This plate closes the front of a rover's body and carries six bought headlamps, each with an 18 mm barrel, an M10 stem and a nut of 14 mm across flats behind. It slides from the front into an opening 192 mm wide and 46 mm high, of which the deck's foam gasket fills the top 1 mm, against two corner blocks that cover the last 8 mm at each side and have M4 threads 92 mm from the middle, 11 and 35 mm above the floor. Rain and splashes reach it, but the front tyres stand 35 mm further forward and meet walls first; 100 a year are needed.

Since the tyres meet walls first, the plate mainly has to hold the lamps square and seal. It is routed from 4 mm phenolic laminate, 191.8 x 45 mm, which leaves a 0.1 mm seam at each side for sealant. The edge of its inner face is broken by 0.4 mm as a lead-in.

The lamps stand in two groups of three. Four are 35 mm above the floor, at 45 and 75 mm from the middle; two are 17.5 mm up, at 60 mm. Neighbouring barrels are then 5 mm apart, and the outermost nuts clear the corner blocks by about 5 mm. The lamp holes are 10.2 mm.

The four 4.5 mm screw holes follow the blocks and leave only 1.65 mm of laminate to the side edge. The body's side walls back that strip, but the screws must not be overtightened.

The part in FreeCAD (millimetres):

```python
"""Front plate. z = 0 is its outer face, and +z points into the body; y points up, from 23 mm above the floor."""

import FreeCAD as App
import Part
from FreeCAD import Vector

BODY_W = 200
BODY_H = 54
PLATE, PLATE_EDGE, SEAM = 4, 0.4, 0.1  # the inner face's edge is broken as a lead-in; a seam is left at each side
INNER_W = BODY_W - 2 * PLATE
INNER_H = BODY_H - 2 * PLATE
GASKET_GAP = 1
WALL_H = INNER_H - GASKET_GAP
M4_CLEAR = 4.5
BLOCK_T = 8
BLOCK_X = INNER_W / 2 - BLOCK_T / 2
END_SCREW_Z = 12
END_HOLES = [(sx * BLOCK_X, sz * END_SCREW_Z) for sx in (-1, 1) for sz in (-1, 1)]
LAMP_HOLE = 10.2
LAMP_GROUP_X, LAMP_SPREAD, LAMP_HIGH, LAMP_LOW = 60, 15, 12, -5.5
LAMPS = [(sx * LAMP_GROUP_X + dx, z) for sx in (-1, 1) for dx, z in ((-LAMP_SPREAD, LAMP_HIGH), (0, LAMP_LOW), (LAMP_SPREAD, LAMP_HIGH))]
FRONT_DRILLING = {M4_CLEAR: END_HOLES, LAMP_HOLE: LAMPS}
WALL_DROP = GASKET_GAP / 2  # a wall's middle lies this far under the body's
length = INNER_W - 2 * SEAM
width = WALL_H
drilling = FRONT_DRILLING
drop = WALL_DROP

sheet = Part.makeBox(length, width, PLATE, Vector(-length / 2, -width / 2 - drop, 0))
sheet = sheet.makeChamfer(PLATE_EDGE, [e for e in sheet.Edges if e.CenterOfMass.z > PLATE - 0.01])
holes = [
    Part.makeCylinder(d / 2, PLATE + 2, Vector(x, y, -1))
    for d, spots in drilling.items()
    for x, y in spots
]
sheet = sheet.cut(holes)

result = sheet
Part.show(result)
```
